This line carries oil at 160 bar from a supply block to the valve block behind one pedestal of a motion platform. It lies on the hall's floor. Two are needed a year.

Positions are x, y and height of the line's axis in mm, from the platform's centre at floor level; headings are in plan, from the x axis.

- Start: in a 35 mm cutting-ring elbow at (-308, 1614, 81), heading -60 degrees, level.
- End: in a 35 mm cutting-ring connector at (2228, 250, 81), heading 0, level.
- On the way it lies in four floor clamps at height 37: (-103, 1118) heading -60; (349, 694) heading -30; (1150, 470) heading 0; (1694, 279) heading -45.
- A return line runs beside it, 75 mm nearer the platform.
- Flow: 112 l/min, with little loss.
- Each end needs a straight length for its nut. Fitters must be able to take the line out.

Clamps and fittings settle where the line runs; what remains is the tube itself and how it gets from one straight to the next. A single bent tube has no joints along the floor to leak, so I bend it in one piece from zinc-plated hydraulic steel tube, E235 (listed as S235), which the cutting rings can bite.

At 35 × 3 mm the bore is 29, and 112 l/min flows at 2.8 m/s. The wall sees 16 × 29 / 6 = 77 MPa.

There are eight bends. Two near the start drop the tube from 81 to 37 mm and shift it sideways into line with its first clamp; four follow the clamps' headings; two lift it to the connector. All have a radius of 105 mm, three times the diameter, so one bending tool does the whole tube. About 100 mm or more stays straight at each end for ring and nut.

CAD program (FreeCAD, mm):

```python
"""Back pressure."""

import math
import FreeCAD as App
import Part
from FreeCAD import Vector


def at(angle, r, y=0, z=0):
    """A point at radius r and y to the side, on the ray of that angle."""
    return App.Rotation(Vector(0, 0, 1), angle).multVec(Vector(r, y, z))


STAND_T = 15
RISER = 30
MAN_Z = STAND_T + RISER
MANIFOLDS = {0: (1532, -5, -90), 120: (1575, -75, 0), 240: (1575, 20, 0)}       # radius, side, turn
P_X = 7
T_X = -83
MAIN_Z = 36
TUBE_D, TUBE_WALL, TUBE_BEND, TUBE_GAP = 35, 3, 105, 75
CLAMP_H = 29
CLAMP_PLATE_T = 8
TUBE_Z = CLAMP_PLATE_T + CLAMP_H
PORT_Z = MAN_Z + MAIN_Z
CONNECTOR_SEAT = 22
ELBOW_SEAT = 30
HEADER_X = 2250
HEADER_Y = -55
HEADER_W = 220
RETURN_X, PRESSURE_X = HEADER_X + 50, HEADER_X + HEADER_W - 50
LINE_Z, REAR_Y = {RETURN_X: 120, PRESSURE_X: PORT_Z}, {RETURN_X: 165, PRESSURE_X: 250}
BACK_Y, BACK_RISE = 150, (1950, 2110)                                           # where the back tubes lie, and where they climb to their ports


def corner(a, offset_a, b, offset_b):
    """Where two floor lines cross; each lies square to its angle, at an offset from the middle."""
    u, v = at(a, 1), at(b, 1)
    det = u.x * v.y - u.y * v.x
    return Vector((offset_a * v.y - offset_b * u.y) / det, (offset_b * u.x - offset_a * v.x) / det, TUBE_Z)


FRONT_LINES = ((330, 474), (300, 825), (270, 490), (305, 1322), (270, 330))
BACK_LINES = ((30, 395), (60, 700), (90, 395), (45, 1320))
STUB_REACH = 390                              # from a manifold's middle to its inner elbow
ELBOW_Y = {240: MANIFOLDS[240][1] + STUB_REACH, 120: MANIFOLDS[120][1] - STUB_REACH}
JOG_R = (1385, 1240)


def elbow_point(station, lane):
    y = ELBOW_Y[station]
    return at(station, MANIFOLDS[station][0] + (T_X, P_X)[lane], y + math.copysign(lane * TUBE_GAP, y), PORT_Z)


def tube_path(station, lane):
    lines = [(a, offset + lane * TUBE_GAP) for a, offset in (FRONT_LINES if station == 240 else BACK_LINES)]
    start, inward, x = elbow_point(station, lane), at(station, -1), (RETURN_X, PRESSURE_X)[lane]
    points = [start + inward * ELBOW_SEAT, start + inward * (-start.dot(inward) - JOG_R[0]), corner(station, JOG_R[1], *lines[0])]
    points += [corner(*a, *b) for a, b in zip(lines, lines[1:])]
    if station == 240:
        return points + [Vector(x, y, LINE_Z[x]) for y in (points[-1].y, HEADER_Y - CONNECTOR_SEAT)]
    y = BACK_Y + lane * TUBE_GAP
    points += [corner(*lines[-1], 90, y), Vector(BACK_RISE[0], y, TUBE_Z)]
    return points + [Vector(along, REAR_Y[x], LINE_Z[x]) for along in (BACK_RISE[1], HEADER_X - CONNECTOR_SEAT)]


def rounded_path(points, radius):
    """A wire through the points, with every corner rounded to the radius."""
    edges, last = [], points[0]
    for before, p, after in zip(points, points[1:], points[2:]):
        u, v = (before - p).normalize(), (after - p).normalize()
        half = u.getAngle(v) / 2
        reach = radius / math.tan(half)
        start, end = p + u * reach, p + v * reach
        middle = p + (u + v).normalize() * (radius / math.sin(half) - radius)
        edges += [Part.LineSegment(last, start).toShape(), Part.Arc(start, middle, end).toShape()]
        last = end
    edges.append(Part.LineSegment(last, points[-1]).toShape())
    return Part.Wire(edges)


points = tube_path(120, 1)
path = rounded_path(points, TUBE_BEND)


def sweep(radius):
    """A solid round bar along the path."""
    profile = Part.Wire([Part.Circle(points[0], points[1] - points[0], radius).toShape()])
    return path.makePipeShell([profile], True, False)


result = sweep(TUBE_D / 2).cut(sweep(TUBE_D / 2 - TUBE_WALL))
Part.show(result)
```
